- One of the two middle panels in the bed of a laser engraver; sheet and objects lie on it.
- Datum: the middle of the panel's place on a flat, milled platform; x across, y along, z up.
- M4 threads in the platform: (-40.5, ±160), (-4.5, ±52) and (40.5, 0). Panels repeat every 81 mm, and the threads at x = ±40.5 lie on the joints and serve both neighbours.
- The beam reaches from y = -170 to 182. The other middle panel lies turned by 180°.
- The laser head can come down to 9.5 mm above the platform.
- Load: 50 N of work, anywhere. Nothing may stand above the surface on which the work lies.
- A 1.6 W blue beam cuts through the work. It must not be thrown back, and the underside of the work should not char.
- 20,000 a year.

The work should touch little metal, and the beam needs depth in which to spread. Fins along one direction do both, and an extrusion gives them at no extra cost: 6063-T6, sawn to length and anodised black against reflection.

There are 16 fins, 1.4 mm thick, with gaps 3.9 mm wide and 5 mm deep. These shallow gaps are easy on the die. With a 2.5 mm floor the panel is 7.5 mm high, 2 mm below the lowest head position. A length of 370 mm passes the beam's reach by at least 3 mm at each end.

The width is 80.6 mm, which leaves 0.4 mm between panels. The screw places on the joints are half holes, so one screw holds two panels. All screws sit in 10 mm spot faces cut down to the floor. An M4 button head, 2.2 mm high, then ends 2.8 mm below the fins.

The part in CadQuery (millimetres):

```python
"""Inner panel."""

import cadquery as cq

M4_CLEAR = 4.5
PANEL_PITCH, PANEL_W, PANEL_L, PANEL_H, PANEL_FLOOR, FINS, FIN, SPOT_D = 81, 80.6, 370, 7.5, 2.5, 16, 1.4, 10
OUTER_HOLES = [(-PANEL_PITCH / 2, y) for y in (-160, 160)] + [(-4.5, y) for y in (-52, 52)]
INNER_HOLES = OUTER_HOLES + [(PANEL_PITCH / 2, 0)]

pitch = (PANEL_W - FIN) / (FINS - 1)
channels = (
    cq.Workplane("XY", origin=(0, 0, PANEL_FLOOR))
    .rarray(pitch, 1, FINS - 1, 1)
    .box(pitch - FIN, PANEL_L, PANEL_H, centered=(True, True, False))
    .edges("|Y")
    .fillet(0.8)
)

screws = INNER_HOLES

panel = (
    cq.Workplane("XY")
    .box(PANEL_W, PANEL_L, PANEL_H, centered=(True, True, False))
    .cut(channels)
    .copyWorkplane(cq.Workplane("XY", origin=(0, 0, PANEL_H)))
    .pushPoints(screws)
    .cboreHole(M4_CLEAR, SPOT_D, PANEL_H - PANEL_FLOOR)
)

result = panel
```
